- Base plate of a small racing quadcopter; it joins arm hub, boards, tail and nose camera. Positions (x forward, y left) are in mm from the craft's centre.
- Arm hub on top: M3 screws at (23, ±11.8), 2.9 mm tapping screws at (30, ±28.5), (75, ±15). Heads 5.5 across stand out of its underside at (44, ±21.5), (58, ±19.5).
- Board stack: M3 on a 30.5 square about (-2, 0); a switch there is reached from below.
- M3 posts at x -67, -26 and 82.5 on the centre line; two thin aerial leads pass at x -54.
- Two upright frames with tabs 5 x 1.5 at x -59 and -36, y ±11.75.
- Camera dampers, necks 4.4, at (90.5 and 103.5, ±5.5); the cradle's sides pass at y ±13.
- A cable tie over the battery leads passes through at x -13 and 6.6, y -20.8.
- Load: 150 g centred at x -17, at 20 g.
- Bare solder joints lie 4 mm above. 2,000 a year; no carbon fibre.

The plate must insulate and stay light, so it is phenolic laminate, routed in one piece with all its holes.

The outline follows what it carries: 67 mm wide at the hub's outer screws, 39 at the boards, and 22 at the nose, which leaves 2 mm to each side of the camera cradle.

Thickness comes from the tail load. At the front board screws the section is 45 mm less two holes, so 38.6 x 2² / 6 = 25.7 mm³. The moment is 0.15 x 196 x 30 = 880 N mm, which gives 34 MPa at 2 mm.

The hub's own screw heads sit in 5.8 mm holes, so the hub lies flat. The tab slots are 1.6 wide with round ends that a cutter leaves anyway; they are longer than the tabs, so the corners clear. The lead tie falls outside the 39 mm waist, so a local ear carries its two holes. Both inner corners of the ear have a radius of 1 mm; left sharp, the front one, at (9.9, -19.9), is a corner that a cutter can't make and where the laminate could crack, 3 mm from the section reckoned above. A 12 x 10 window opens the way to the switch.

The part in CadQuery (millimetres):

```python
"""Lower deck."""

import math

import cadquery as cq

M3_CLEAR = 3.2
HEAD_CLEAR = 5.8
PLATE_T = 1.5
DECK_T = 2
LOWER_DECK = [(-72, 15.5, 5), (-27, 15.5, 3), (-22, 19.5, 3), (10, 19.5, 6), (25, 33.5, 6), (36, 33.5, 8), (62, 25.5, 8), (80, 18.5, 4), (83, 11, 3), (109, 11, 4)]
LEAD_TIE, LEAD_TIE_AT, LEAD_EAR = (19.6, 10.7), (-3.2, -20.8), 3.4  # the tie that takes the pull off the battery leads: span and height; its ear's margin
EAR_FILLET = 1  # the ear's inner corners; the front one has no room for 1.2
LOWER_WINDOW = (12, 10)
REAR_POST_X = -26
TAIL_POST_X = -67
NOSE_POST_X = 82.5
TAIL_Y = 11  # inner face
TAB_W = 5
TAB_PLAY = 0.1
FOOT_TABS = (-59, -36)
HUB_POST = (23, 11.8)  # a bolt through deck and hub into a standoff
HUB_FEET = [(30, 28.5), (75, 15)]  # screws through the deck into the upper shell
HUB_CLAMPS = [(44, 21.5), (58, 19.5)]  # screws that shut the hub before it goes on the deck
DAMPER_NECK = 4.4
CAMERA_X = 97
CAMERA_DAMPERS = (13, 11)
AERIAL_HOLE_X = -54
STACK_X = -2
STACK_HOLES = 30.5


def rounding(before, corner, after):
    """Start, end and centre of the arc that rounds a corner (x, y, radius)."""
    at, radius = cq.Vector(*corner[:2]), corner[2]
    u = (cq.Vector(*before[:2]) - at).normalized()
    v = (cq.Vector(*after[:2]) - at).normalized()
    half = math.acos(u.dot(v)) / 2
    reach = radius / math.tan(half)
    return at + u * reach, at + v * reach, at + (u + v).normalized() * (radius / math.sin(half))


def arc(path, start, end, centre):
    """Draw the shorter arc about a centre."""
    middle = centre + ((start + end) * 0.5 - centre).normalized() * (start - centre).Length
    return path.threePointArc((middle.x, middle.y), (end.x, end.y))


def lead_ear(path, start, bend, bend_radius):
    """Draw the ear of the lead tie, from the deck's bend in front of it to the straight edge behind."""
    front = cq.Vector(LEAD_TIE_AT[0] + LEAD_TIE[0] / 2, LEAD_TIE_AT[1])
    rear = cq.Vector(LEAD_TIE_AT[0] - LEAD_TIE[0] / 2, LEAD_TIE_AT[1])
    down = cq.Vector(0, -LEAD_EAR)
    reach = LEAD_EAR + EAR_FILLET

    # front inner corner, between the bend and the ear's round end
    span = (bend - front).Length
    u = (bend - front).normalized()
    along = (reach**2 - (bend_radius - EAR_FILLET) ** 2 + span**2) / (2 * span)
    across = math.sqrt(reach**2 - along**2)
    front_fillet = front + u * along + cq.Vector(-u.y, u.x) * across
    on_bend = bend + (front_fillet - bend).normalized() * bend_radius
    on_front = front + (front_fillet - front).normalized() * LEAD_EAR

    # rear inner corner, between the ear's round end and the straight edge
    edge_y = -LOWER_DECK[2][1]
    fillet_y = edge_y - EAR_FILLET
    rear_fillet = cq.Vector(rear.x - math.sqrt(reach**2 - (fillet_y - rear.y) ** 2), fillet_y)
    on_rear = rear + (rear_fillet - rear).normalized() * LEAD_EAR
    on_edge = cq.Vector(rear_fillet.x, edge_y)

    path = arc(path, start, on_bend, bend)
    path = arc(path, on_bend, on_front, front_fillet)
    path = arc(path, on_front, front + down, front)
    path = path.lineTo(rear.x, rear.y - LEAD_EAR)
    path = arc(path, rear + down, on_rear, rear)
    return arc(path, on_rear, on_edge, rear_fillet)


def both_sides(half):
    """Points of one side, followed by their mirror images."""
    return [*half, *[(p[0], -p[1], *p[2:]) for p in reversed(half)]]


STACK_BOLTS = [(STACK_X + i * STACK_HOLES / 2, j * STACK_HOLES / 2) for i in (-1, 1) for j in (-1, 1)]
CAMERA_FEET = [(CAMERA_X + i * CAMERA_DAMPERS[0] / 2, j * CAMERA_DAMPERS[1] / 2) for i in (-1, 1) for j in (-1, 1)]
DECK_POSTS = both_sides([HUB_POST])
LEAD_TIE_HOLES = [(LEAD_TIE_AT[0] + i * LEAD_TIE[0] / 2, LEAD_TIE_AT[1]) for i in (-1, 1)]

corners = both_sides(LOWER_DECK)
ear_corner = (LOWER_DECK[3][0], -LOWER_DECK[3][1], LOWER_DECK[3][2])
plan = cq.Workplane("XY")
for i, corner in enumerate(corners):
    start, end, centre = rounding(corners[i - 1], corner, corners[(i + 1) % len(corners)])
    plan = plan.lineTo(start.x, start.y) if i else plan.moveTo(start.x, start.y)
    if corner == ear_corner:
        plan = lead_ear(plan, start, centre, corner[2])
    else:
        plan = arc(plan, start, end, centre)

deck = plan.close().extrude(DECK_T)

m3_holes = [
    *LEAD_TIE_HOLES,
    *DECK_POSTS,
    *both_sides(HUB_FEET),
    *STACK_BOLTS,
    *[(x, 0) for x in (TAIL_POST_X, AERIAL_HOLE_X, REAR_POST_X, NOSE_POST_X)],
]
deck = deck.cut(cq.Workplane("XY").pushPoints(m3_holes).circle(M3_CLEAR / 2).extrude(DECK_T))
deck = deck.cut(cq.Workplane("XY").pushPoints(both_sides(HUB_CLAMPS)).circle(HEAD_CLEAR / 2).extrude(DECK_T))
deck = deck.cut(cq.Workplane("XY").pushPoints(CAMERA_FEET).circle(DAMPER_NECK / 2).extrude(DECK_T))

# reaches the colour switch
window = cq.Workplane("XY").center(STACK_X, 0).rect(*LOWER_WINDOW).extrude(DECK_T).edges("|Z").fillet(3)
deck = deck.cut(window)

tab_slots = (
    cq.Workplane("XY")
    .pushPoints(both_sides([(x, TAIL_Y + PLATE_T / 2) for x in FOOT_TABS]))
    .slot2D(TAB_W - 4 * TAB_PLAY + PLATE_T + TAB_PLAY, PLATE_T + TAB_PLAY)
    .extrude(DECK_T)
)
deck = deck.cut(tab_slots)

result = deck
```
